Thumbs rest on this pad for the whole flight, so it must not slip, even when damp. It tops each of the two control sticks on a toy drone's remote.

Take the end of the stick's stem as zero. The stem is 6.2 mm across there and has an eight-sided hole on its axis, 3.51 mm across flats and 3.5 mm deep. The stick turns about a point 20.8 mm below and leans 25° each way. Under it lies a domed collar of 20 mm radius, centred 21.8 mm below zero, which the pad must never touch. Keep it under 24 mm across, and low, since the remote has to fit in a bag.

The pad goes on last, from outside, after the housing is closed over the stick. It sees thumb pressure and the occasional fall. 200,000 a year.

The pad is pushed in from above, so a plain peg does the fixing: 3.6 mm thick in a 3.51 mm hole, 3.3 mm long, with a tapered tip to start it. The hole's flats deform and hold it.

ABS, injection moulded, is hard enough for the peg and takes the grip pattern straight from the mould.

The top is 20 mm across and 3.6 mm high. Its middle is dished by 0.8 mm, so the thumb finds the centre without looking. Round the dish the rim slopes down, crossed by 20 radial grooves 0.9 mm wide and up to about 0.4 mm deep. They give the skin an edge in every direction of push.

The underside rises from the stem to 1.4 mm at the rim, where the edge is only 0.9 mm thick. That lifts the rim from the collar: at 25° tilt it stays about 5 mm clear.

The model, in build123d:

```python
"""Stick cap. A dished thumb pad with a ribbed rim, on a peg."""

from build123d import *

STEM_D = 6.4
CAP_D, CAP_H, CAP_RIBS, CAP_PEG_D, CAP_PEG_L = 20, 3.6, 20, 3.6, 3.3

r, dish = CAP_D / 2, CAP_D / 3.6
with BuildPart() as cap:
    with BuildSketch(Plane.XZ):
        with BuildLine():
            Polyline((2, CAP_H - 0.8), (0, CAP_H - 0.8), (0, -CAP_PEG_L), (CAP_PEG_D / 2 - 0.3, -CAP_PEG_L), (CAP_PEG_D / 2, 0.4 - CAP_PEG_L), (CAP_PEG_D / 2, 0), (STEM_D / 2, 0), (dish, 1.2), (r, 1.4), (r - 0.05, 2.3))
            RadiusArc((r - 0.05, 2.3), (dish, CAP_H), -7)
            TangentArc((2, CAP_H - 0.8), (dish, CAP_H), tangent=(1, 0))
        make_face()
    revolve(axis=Axis.Z)
    with BuildSketch(Plane.XZ):
        Polygon((dish + 0.8, CAP_H - 0.2), (r + 0.3, 2), (r + 0.3, CAP_H + 1), (dish + 0.8, CAP_H + 1), align=None)
    flute = extrude(amount=0.45, both=True, mode=Mode.PRIVATE)
    with PolarLocations(0, CAP_RIBS):
        add(flute, mode=Mode.SUBTRACT)

result = cap.part
```
